Players tighten the height clamp of a hi-hat stand with their fingers, many times a week, and this is the nut they turn. It runs on an M8 stud and bears on a 16 mm washer. Taking the washer's face as datum, the stud's end stands 17.4 mm above it. A curved clamp ring next to the nut rises 5.4 mm above the same face, 24 mm to the side of the stud, and fingers must pass over it.

A normal turn is 2 Nm, giving 1,250 N in the stud; a strong hand reaches 4 Nm and 2,500 N. Sweat and stage damp are everyday conditions. The nut should not leave a sharp stud end exposed. 8,000 a year.

Finger torque decides the span. At 52 mm across the wings, 2 Nm takes about 38 N on each tip, and 4 Nm about 77 N, which only a strong hand gives.

The hub is 15 mm across, and its 13.8 mm seat bears on the washer with about 27 MPa at 2,500 N. It is 27 mm high, so the stud's end stays nearly 10 mm inside, and the thread has 17 mm of engagement to spare the zinc.

The wings leave the hub about 14 mm up and sweep outwards and upwards to 30 mm. Over the clamp ring their lower edge is about 12 mm clear, enough for fingertips. They are 5.2 mm thick between flat faces, and their edges slope in from the middle towards both faces by 8 degrees, which lets them out of the die, and their tips have 3 mm radii.

It is die-cast zinc, tapped M8 afterwards and chromed against sweat.

The part in CadQuery (millimetres):

```python
"""Clamp wing nut."""

import cadquery as cq

BIG_WING = (52, 15, 27)


def half_section(*points):
    """A half section of (radius, height), to be revolved about z."""
    return cq.Workplane("XZ").polyline(points).close()


def make_wing(span, hub_d, hub_h, crown=0):
    r, tip = hub_d / 2, span / 2
    blade = (
        cq.Sketch()
        .polygon([
            (0, hub_h - 14),
            (tip, hub_h - 9),
            (tip, hub_h + 4),
            (0, hub_h - 3),
            (-tip, hub_h + 4),
            (-tip, hub_h - 9),
            (0, hub_h - 14),
        ])
        .vertices("<X or >X")
        .fillet(3)
    )
    wing = cq.Workplane("XZ").placeSketch(blade).extrude(2.6, both=True, taper=8)
    hub = half_section(
        (0, 0), (r - 0.6, crown), (r, crown + 0.6), (r, hub_h - 3), (r - 2, hub_h - 0.3), (0, hub_h)
    ).revolve(360, (0, 0, 0), (0, 1, 0))
    return wing.union(hub)


size = BIG_WING
thread = 8

nut = make_wing(*size).cut(cq.Workplane("XY").circle(thread / 2).extrude(50, both=True))

result = nut
```
